Four of these give a small aircraft's tailplane its section between the booms. All distances run aft from the leading edge. The skins are 2 mm ABS with a symmetrical outline 44 mm thick: on each side, arcs of 8 mm radius through 55°, 60 mm through 23° and 270 mm through 12°, then flat. A 25.4 mm aluminium tube runs across at 105 mm, and a wooden rear spar begins at 363 mm. The whole tailplane carries up to 800 N, which reaches these parts through the glued skins. Low mass matters this far behind the wing. The shop needs 24 a year.

The skins are thin and must not flatten or flutter, so the rib's edge has to support them from the nose to the rear spar. Laser-cut plywood 6 mm thick gives a wide enough glue edge and follows the curve without tooling.

The outline lies 2.1 mm inside the skin's outer face: 2 mm of ABS and 0.1 mm of glue. At the back it stops 0.1 mm short of the spar for the same reason.

A 25.5 mm hole threads the rib onto the tube, with 7 mm of wood above and below. Behind it, a slot 170 × 22 mm with 10 mm corners takes out about a quarter of the wood. It leaves rails 8.9 mm deep, and these are stiffened by the skins bonded to them.

The part in build123d (millimetres):

```python
"""Tailplane rib.

x runs aft, with the tailplane's leading edge at x = 2240; y runs up from the middle of the outline, z through the thickness."""

import math
from build123d import *

Z = Vector(0, 0, 1)
BOND = 0.1  # glue line
LOW = (Align.CENTER, Align.CENTER, Align.MIN)
RIB_T = 6
REAR_SPAR_W = 25
LUG_REACH = 32
POST_HOLE = 25.5
TAIL_Y = 2240
TAIL_HINGE_Y = 2660
TAIL_WALL = 2
TAIL_NOSE = ((8, -55), (60, -23), (270, -12))
TAIL_SPAR_Y = 2345
TAIL_REAR_Y = TAIL_HINGE_Y - LUG_REACH - REAR_SPAR_W


def way(degrees):
    return Vector(math.cos(math.radians(degrees)), math.sin(math.radians(degrees)))


def on(point, out=Z, across=None):
    """A place whose z points out of the face."""
    return Location(Plane(Vector(point), x_dir=across, z_dir=out))


def window(x0, x1, y0, y1, radius=0):
    with BuildSketch() as sketch:
        with Locations(((x0 + x1) / 2, (y0 + y1) / 2)):
            RectangleRounded(x1 - x0, y1 - y0, radius) if radius else Rectangle(x1 - x0, y1 - y0)
    return sketch.face()


def curve(start, heading, steps, left=0, to=None):
    """Lines (a length) and arcs (radius, turn) that run on tangentially, set off to the left; a last line runs to x = to."""
    p, edges = Vector(start) + way(heading + 90) * left, []
    for step in steps:
        if isinstance(step, tuple):
            radius = math.copysign(step[0], step[1]) - left
            centre = p + way(heading + 90) * radius
            edges.append(Edge.make_three_point_arc(p, *(centre - way(heading + 90 + step[1] * f) * radius for f in (0.5, 1))))
            heading += step[1]
        else:
            edges.append(Edge.make_line(p, p + way(heading) * step))
        p = edges[-1] @ 1
    return edges + ([Edge.make_line(p, p + way(heading) * ((to - p.X) / way(heading).X))] if to else [])


def between(first, second):
    """The face between two curves that run side by side."""
    ends = [(first[0] @ 0, second[0] @ 0), (first[-1] @ 1, second[-1] @ 1)]
    return Face(Wire([*first, *second, *(Edge.make_line(a, b) for a, b in ends if (a - b).length > 1e-4)]))


def pull(section, plane, start, end, mode=Mode.ADD):
    """Extrudes a section that lies in the plane from start to end along its normal."""
    return extrude([plane.offset(start) * face for face in section.faces()], amount=end - start, dir=plane.z_dir, mode=mode)


def drill(points, out, diameter, depth, pointed=False):
    with Locations(*(on(p, out) for p in points)):
        Cylinder(diameter / 2, depth, align=(Align.CENTER, Align.CENTER, Align.MAX), mode=Mode.SUBTRACT)
    if pointed:
        with Locations(*(on(Vector(p) - out * depth, -out) for p in points)):
            Cone(diameter / 2, 0, 0.3 * diameter, align=LOW, mode=Mode.SUBTRACT)


def at_z(points, z):
    return [(x, y, z) for x, y in points]


def tail_curve(leading, inset, back):
    return curve((leading, 0), 90, TAIL_NOSE, -inset, back)


def tail_section(leading, inset, back):
    upper = tail_curve(leading, inset, back)
    return between(upper, curve((leading, 0), -90, [(r, -turn) for r, turn in TAIL_NOSE], inset, back))


def tail_rib(leading=TAIL_Y):
    return tail_section(leading, TAIL_WALL + BOND, TAIL_REAR_Y - 0.1)


section = tail_rib() - window(2400, 2570, -11, 11, 10)
thickness = RIB_T
holes = [([(TAIL_SPAR_Y, 0)], POST_HOLE)]

with BuildPart() as part:
    pull(section, Plane.XY, 0, thickness)
    for points, diameter in holes:
        drill(at_z(points, thickness), Z, diameter, thickness)

result = part.part
```
